Inside a robot's upper arm, belt idlers turn on hollow axles, and this is the axle. Each idler is a pair of bearings, 6 mm bore and 5 mm wide, side by side in the middle; bosses support the axle on either side of the pair. The arm is two plastic shells whose outer faces lie 34 mm apart, and an M4 screw with a nut passes through both shells and the axle to hold them together. The hole is 5.97 mm in the piece that keeps the axle and 6.1 mm in the near shell, which must come off easily and still line up. The belt presses on an idler with about 100 N. The screw will be tightened by feel, so it mustn't crush the shells. With three in each arm, thirty are needed a year.

Tightening is the main risk, so the sleeve works as a distance piece. At 33.8 mm it is 0.2 mm shorter than the shells are wide: the screw nips the plastic by that much, then pulls against brass.

The outside is 5.99 mm. The bearings slide on by hand, the 5.97 mm hole grips it lightly, and the near shell locates on its free end. The 4.3 mm bore clears the M4 screw and leaves a wall of about 0.85 mm.

That is ample for the belt. Taken as a beam across the 10 mm between the bosses, 100 N gives 250 N mm, or about 16 MPa.

Free-cutting brass turns and drills quickly from 8 mm bar, and needs no protection indoors. A 0.3 mm chamfer at each end leads it into the holes.

CAD program (CadQuery, mm):

```python
"""Idler sleeve. ."""

import cadquery as cq

PLAY = 0.2  # the sleeve is shorter than the two shells are wide by this
SLIP = 0.01
TUBE_LEAD_IN = 0.3
B686 = (6, 8.2, 13, 5)
ARM_HALF = 17
SLEEVE = (4.3, B686[0] - SLIP, 2 * ARM_HALF - PLAY)


def tube(bore, outside, length):
    """With a lead-in at each end."""
    return (
        cq.Workplane("XY")
        .circle(outside / 2)
        .extrude(length)
        .faces("<Z or >Z")
        .edges()
        .chamfer(TUBE_LEAD_IN)
        .cut(cq.Workplane("XY").circle(bore / 2).extrude(length))
    )


result = tube(*SLEEVE)
```
